- Job: clamp the outer rings of a matched bearing pair in a housing, so that the pair closes to its built-in preload.
- Measure z from the housing's face, positive inward, on the shaft's axis.
- Housing: 40 H7 bore; M5 threads, 10 deep, on a 36 mm square.
- Bearings: sealed. The near ring face lies at z 4. The pair may be up to 0.5 mm narrower than nominal. Inner rings, 26.4 outside, turn and mustn't be touched.
- A 24 mm spacer turns with the shaft, from z −9 to 4.
- A stop block stands at z −9, which limits the room outward. A sliding plate passes over the cover, 27 mm above the shaft's axis.
- Axial load: 2,000 N in service, 10 kN in a crash, pushing outward.
- Some oil and chips. 400 a year.

The rings must be clamped before the plate meets the housing. The spigot is therefore 4.6 long against a depth of 4, and the plate stands 0.6 mm off. Even the narrowest pair leaves 0.1 mm, so tightening the screws sets the preload and nothing is shimmed.

I mill it from C45 flat bar, with spigot and pressing face in one set-up, and blacken it against rust. The plate is 50 square and 8 thick, which ends 0.4 mm short of the stop block. Its M5 heads are sunk 5 mm to stay within that room.

The spigot is 39.9 across, an easy fit in the bore. The 25 mm hole leaves 0.5 mm around the turning spacer. A recess 33 wide and 2 deep keeps clear of the inner ring. The remaining pressing ring has about 357 mm², so 10 kN presses with 28 MPa.

CAD program (OpenSCAD, mm):

```openscad
// Bearing cover. The square plate hangs below z = 0; the spigot above it presses on the outer rings.
//
// z points into the housing, as in the brief, but starts at the plate's inner face: the housing's face lies at z = 0.6 here.

$fn = 96;
eps = 0.01;

// M5 screws
CLEARANCE = 5.5;
COUNTERBORE = 10;
SINK = 5;
MOUTH = 0.3;  // chamfer on the spigot's rim
ANGULAR_D = 40;
ANGULAR_W = 12;
// the seat's depth, and the bore of the two shoulders that clamp the outer rings
BEARING_SEAT = 28;
ABUTMENT_D = 33;
COVER_SQUARE = 50;
COVER_T = 8;
// the cover bears on the outer rings only, even of the narrowest pair, and closes it to its ground-in preload
COVER_GAP = 0.6;
COVER_PLAY = 0.1;
COVER_BORE = 25;
COVER_RECESS = 2;
COVER_HOLES = 36;
BEARING_Z = BEARING_SEAT - 2 * ANGULAR_W;
COVER_SPIGOT = BEARING_Z + COVER_GAP;

module grid(dx, dy, nx = 2, ny = 2) {
    for (j = [0 : ny - 1], i = [0 : nx - 1])
        translate([dx * (i - (nx - 1) / 2), dy * (j - (ny - 1) / 2), 0])
            children();
}

module spigot() {
    r = (ANGULAR_D - COVER_PLAY) / 2;
    rotate_extrude()
        polygon([
            [0, -1],
            [r, -1],
            [r, COVER_SPIGOT - MOUTH],
            [r - MOUTH, COVER_SPIGOT],
            [0, COVER_SPIGOT]
        ]);
}

module bore() {
    translate([0, 0, -COVER_T - eps])
        cylinder(d = COVER_BORE, h = COVER_T + COVER_SPIGOT + 2 * eps);
    translate([0, 0, COVER_SPIGOT - COVER_RECESS])
        cylinder(d = ABUTMENT_D, h = COVER_RECESS + eps);
}

module screw_hole() {
    translate([0, 0, -COVER_T - eps]) {
        cylinder(d = CLEARANCE, h = COVER_T + 2 * eps);
        cylinder(d = COUNTERBORE, h = SINK + eps);
    }
}

difference() {
    union() {
        translate([-COVER_SQUARE / 2, -COVER_SQUARE / 2, -COVER_T])
            cube([COVER_SQUARE, COVER_SQUARE, COVER_T]);
        spigot();
    }
    bore();
    grid(COVER_HOLES, COVER_HOLES) screw_hole();
}
```
